The wrist of a palletizing robot hangs on two taper roller bearings, and each bearing needs a cover that also holds its outer ring in place against up to about 5 kN of outward thrust. The ear's flat face is 128 mm across with an 80 mm bore; the ring's back lies 4.25 mm below that face with a 0.5 mm shim on it, nothing may touch inside 70 mm diameter, and the pin ends 6 mm below the face. Three M6 threads sit on a 110 mm circle at 40°, 160° and 280°, grease has to go in from outside, a fitter must be able to get the cover off without prying, and we use 400 a year.

The cover is round and sets the bearing's preload with the shim, so its spigot must be true to its face. I turn both in one holding, from C45 bar. A casting would need the same cuts and a pattern as well.

The spigot is 79.8 mm across and 3.75 mm long, so it meets the shim just as the flange meets the ear. It is bored to 70 mm and presses only on the outer ring. The flange is 128 mm across and 10 mm thick, and its centre rises to a 21 mm crown.

Three M6 screws share the thrust at 1.7 kN each, with their heads sunk 6.5 mm. A threaded hole through the middle takes a grease plug. Two M4 threads at 5° and 185° jack the cover off. Tumbling breaks the edges before painting.

The model, in CadQuery:

```python
"""Wrist cap."""

import math
import cadquery as cq

SHIM = 0.5  # a pack of shim rings, chosen at assembly
CLEAR = {6: 6.6}
COUNTERBORE = {6: 11}


def polar(r, degrees):
    return r * math.cos(math.radians(degrees)), r * math.sin(math.radians(degrees))


def ring(d, angles):
    """Places on a circle of diameter d, at these angles."""
    return [polar(d / 2, a) for a in angles]


SMALL_OD, SMALL_T = 80, 19.75  # the taper roller bearing 30208
SMALL_BACK = 70  # the bore behind the cup
CAP_T = 10
CAP_SCREW = 6
CAP_HEAD = 6.5
FORK_COLLAR = 16
FORK_CUP = FORK_COLLAR + SMALL_T
WRIST_EAR = 40
WRIST_EAR_R = 64
WRIST_CAP_CIRCLE, WRIST_CAP_SCREWS = 110, (40, 160, 280)
WRIST_CAP_JACKS = (5, 185)  # threads to jack it off
JACK_SCREW = 4
PLUG_SCREW = 6


def cap_section(d, thick, od, bore, spigot, pocket, *crown):
    """A cap whose face lies on z = 0; its spigot presses on a bearing's cup."""
    r = (od - 0.2) / 2
    return [(0, pocket), (bore / 2, pocket), (bore / 2, -spigot), (r - 0.5, -spigot), (r, 0.5 - spigot), (r, 0), (d / 2, 0), (d / 2, thick - 1), (d / 2 - 1, thick), *(crown or [(0, thick)])]


WRIST_CAP_CROWN = 21
WRIST_CAP = cap_section(2 * WRIST_EAR_R, CAP_T, SMALL_OD, SMALL_BACK, WRIST_EAR - FORK_CUP - SHIM, 2, (43, CAP_T), (32, WRIST_CAP_CROWN), (0, WRIST_CAP_CROWN))

top = cq.Workplane("XY", origin=(0, 0, CAP_T))
crown = cq.Workplane("XY", origin=(0, 0, WRIST_CAP_CROWN))

piece = cq.Workplane("XZ").polyline(WRIST_CAP).close().revolve(360, (0, 0, 0), (0, 1, 0))

# Its screws, the threads to jack it off, and the grease plug
piece = (
    piece.copyWorkplane(top)
    .pushPoints(ring(WRIST_CAP_CIRCLE, WRIST_CAP_SCREWS))
    .cboreHole(CLEAR[CAP_SCREW], COUNTERBORE[CAP_SCREW], CAP_HEAD)
    .copyWorkplane(top)
    .pushPoints(ring(WRIST_CAP_CIRCLE, WRIST_CAP_JACKS))
    .hole(JACK_SCREW)
    .copyWorkplane(crown)
    .pushPoints([(0, 0)])
    .hole(PLUG_SCREW)
)

result = piece
```
